The hard head of a plush mouse for cats covers the toy's controls and holds catnip. Its owner removes it by hand for charging. Datum in mm: the neck's axis, y up, z forward from the shoulder where the head seats.

- Neck: 42 across, 14.1 long, on a shoulder 50 across, with one turn of right-hand thread, crest 45, pitch 3, from z 2.6 at +x; its ridge is 1.7 wide at the root and 1 at the crest. On top a sprung click, radius 20.6, z 13.1 to 15.7, gives way by 0.7.
- Controls reach z 14.5.
- Sachet: 26 x 17 x 6, loose inside; its scent must get out.
- Eyes: stems 3.4 thick, tilted 27° from the axis, through the shell near x ±8, y 4, z 35; washers 12 across behind. Pull 50 N.
- Whisker knots, 1.6 thick, at x ±10, y −9.6, z 35.3.
- Plush up to 4.3 thick is glued on; outside it, stay within 70 across and z 50.
- 100,000 a year.

A cat pulls and an owner turns, so the head is held by thread. A full inner thread would need an unscrewing core. Three lugs of 26° do the same work, reaching in to radius 21.2 and overlapping the crest by 1.3 mm. A window ahead of each lets the mould's steel form its front flank, so the ABS part draws straight along the axis. The windows also let scent out, with six 2.5 mm holes at the tip.

The shell is an egg 50 mm across and 38 mm long, with a 1.5 mm wall. Its tip droops 7 mm, which gives the face a muzzle and room for the sachet in the chin.

A rib with its inner edge at radius 19.9 pushes the neck's click in by 0.7 mm and stops 8° past it.

The eye holes are 5.8 mm wide because they are drawn along the axis while the stems lean. The 12 mm washers still cover them. Two 3 mm holes take the whisker knots.

The model, in CadQuery:

```python
"""Head shell."""

import math
import cadquery as cq

SHELL_R, WALL = 25, 1.5
FUR = 4.3
HEAD = dict(half=SHELL_R, top=SHELL_R, bottom=-SHELL_R, length=38, tip=-7, taper=0, fullness=(2.4, 2.15, 2))
EYE_AT, EYE_LOOK = (9.6, 5.6, 39.2), (0.27, 0.36, 0.89)
EYE_SHELL_HOLE = 5.8
WHISKER_ROOT = (10, -9.6, 35.3)
WHISKER_HOLE = 3
SCENT_D, SCENT_R, SCENT_HOLES = 2.5, 6.5, 6
DRAFT = 0.6
NECK_R = 21
NECK_END = 14.1
THREAD_PITCH, THREAD_R, THREAD_ROOT_W, THREAD_CREST_W, THREAD_START_Z = 3, 22.5, 1.7, 1, 2.6  # one turn, right-handed
LUG_R, LUG_TIP_W, LUG_ARC, LUG_ANGLES, FLANK_PLAY = 21.2, 1, 26, (30, 150, 270), 0.03  # the head's three lengths of thread
LUG_POINT = 12
POINT_W = 0.3
POINT_H = 0.4
WINDOW_W, WINDOW_END = 11.2, 24.5  # the openings ahead of the lugs
CLICK_R = 20.6
CLICK_DEPTH = 0.7
CLICK_RIB_W, CLICK_RIB_GAP, CLICK_RIB_PAST = 1.4, 0.3, 8  # the head's rib: width, gap over the neck's end, degrees past the crest


def sin(degrees):
    return math.sin(math.radians(degrees))


def cos(degrees):
    return math.cos(math.radians(degrees))


def egg(half, top, bottom, length, tip, taper, fullness, base=0):
    """The surface of an egg: t runs from its base (0) to its tip (1), the angle round it."""

    def point(t, angle):
        u = sin(90 * t)
        side, above, below = ((1 - u**n) ** (1 / n) for n in fullness)
        y0, y1 = tip + (bottom - tip) * below, tip + (top - tip) * above
        return cq.Vector(half * side * cos(angle) * (1 - taper * sin(angle)), (y0 + y1) / 2 + (y1 - y0) / 2 * sin(angle), base + length * u)

    return point


head = egg(**HEAD)


def form(point, out=0, rows=16, half=20):
    """The solid that stands out from a surface, lofted through rings."""
    rings = []
    for i in range(rows + 1):
        t, ring = 0.97 * i / rows, []
        for j in range(2 * half):
            angle = 180 * j / half - 90
            p = point(t, angle)
            across, along = point(t, angle + 0.01) - p, point(t + 1e-4, angle) - p
            ring.append(p + across.cross(along).normalized() * out)
        if i in (0, rows):
            z = ring[0].z if i else point(0, 0).z
            ring = [cq.Vector(p.x, p.y, z) for p in ring]
        sides = (ring[:half + 1], ring[half:] + ring[:1])
        rings.append(cq.Wire.assembleEdges([cq.Edge.makeSpline(side, parameters=list(range(half + 1))) for side in sides]))
    return cq.Solid.makeLoft(rings)


FLANK = (THREAD_ROOT_W - THREAD_CREST_W) / 2 / (THREAD_R - NECK_R)  # slope of the thread's flanks
LUG_BEHIND = THREAD_ROOT_W / 2 - FLANK * (LUG_R - NECK_R) + LUG_TIP_W / 2 + FLANK_PLAY  # from the ridge's middle to the lug's
LUG_ROOT_R = SHELL_R - WALL + 0.25
LUG_ROOT_W = LUG_TIP_W + 2 * FLANK * (LUG_ROOT_R - LUG_R)
LUG = [(r, z - LUG_BEHIND) for r, z in ((LUG_R, -LUG_TIP_W / 2), (LUG_ROOT_R, -LUG_ROOT_W / 2), (LUG_ROOT_R, LUG_ROOT_W / 2), (LUG_R, LUG_TIP_W / 2))]


def on_helix(angle):
    return cq.Location(cq.Vector(0, 0, THREAD_START_Z + THREAD_PITCH * angle / 360), cq.Vector(0, 0, 1), angle)


def thread(section, start, arc):
    """A length of thread: its section (radius, z from the ridge's middle) swept along the helix."""
    path = cq.Wire.makeHelix(THREAD_PITCH, THREAD_PITCH * arc / 360, NECK_R)
    return cq.Workplane("XZ").polyline(section).close().sweep(path, isFrenet=True).val().moved(on_helix(start))


def thread_point(section, root, start, arc):
    """The lead-in of a thread: over the arc its section narrows evenly from both flanks and sinks toward the radius of its root."""
    middle, steps, sections = sum(z for _, z in section) / len(section), 4, []
    for k in range(steps + 1):
        wide, high = (1 - (1 - left) * (k / steps) ** power for left, power in ((POINT_W, 1), (POINT_H, 2)))
        points = [cq.Vector(root + (r - root) * high, 0, middle + (z - middle) * wide) for r, z in section]
        sections.append(cq.Wire.makePolygon(points, close=True).moved(on_helix(start + arc * k / steps)))
    return cq.Solid.makeLoft(sections)


def lug_z(angle):
    return THREAD_START_Z + THREAD_PITCH * angle / 360 - LUG_BEHIND


def window(angle, floor):
    """The opening ahead of a lug: the mould's steel reaches the lug through it, and the catnip's scent leaves by it."""
    return (
        cq.Workplane("XY", origin=(LUG_R, 0, floor))
        .rect(WINDOW_W, WINDOW_W)
        .extrude(WINDOW_END - floor, taper=-DRAFT)
        .rotate((0, 0, 0), (0, 0, 1), angle)
    )


# the detent's catch
rib = (
    cq.Workplane("XY", origin=(CLICK_R - CLICK_DEPTH + 5 / 2, 0, NECK_END + CLICK_RIB_GAP))
    .placeSketch(cq.Sketch().rect(5, CLICK_RIB_W).vertices().fillet(0.3))
    .extrude(8, taper=-DRAFT)
    .rotate((0, 0, 0), (0, 0, 1), 90 - CLICK_RIB_PAST)
    .intersect(cq.Workplane(obj=form(head, -WALL / 2)))
)

shell = cq.Workplane(obj=form(head)).cut(cq.Workplane(obj=form(head, -WALL))).union(rib)
for angle in LUG_ANGLES:
    shell = (
        shell.cut(window(angle, lug_z(angle) + LUG_ROOT_W / 2 - 0.2))
        .union(cq.Workplane(obj=thread(LUG, angle - LUG_ARC / 2 + LUG_POINT, LUG_ARC - LUG_POINT)))
        .union(cq.Workplane(obj=thread_point(LUG, LUG_ROOT_R, angle - LUG_ARC / 2 + LUG_POINT, -LUG_POINT)))
    )

scent_holes = (
    cq.Workplane("XY", origin=(0, HEAD["tip"], HEAD["length"] / 2))
    .polarArray(SCENT_R, 0, 360, SCENT_HOLES)
    .circle(SCENT_D / 2)
    .extrude(HEAD["length"])
)
whisker_holes = (
    cq.Workplane("XY", origin=(0, 0, WHISKER_ROOT[2]))
    .pushPoints([(side * WHISKER_ROOT[0], WHISKER_ROOT[1]) for side in (1, -1)])
    .circle(WHISKER_HOLE / 2)
    .extrude(2 * FUR, both=True)
)
eye = cq.Vector(*EYE_AT) - cq.Vector(*EYE_LOOK).normalized() * (FUR + WALL / 2)
eye_holes = (  # drawn along the axis, so wider than the leaning stems
    cq.Workplane("XY", origin=(0, 0, eye.z))
    .pushPoints([(side * eye.x, eye.y) for side in (1, -1)])
    .circle(EYE_SHELL_HOLE / 2)
    .extrude(2 * FUR, both=True)
)

result = shell.cut(scent_holes).cut(whisker_holes).cut(eye_holes)
```
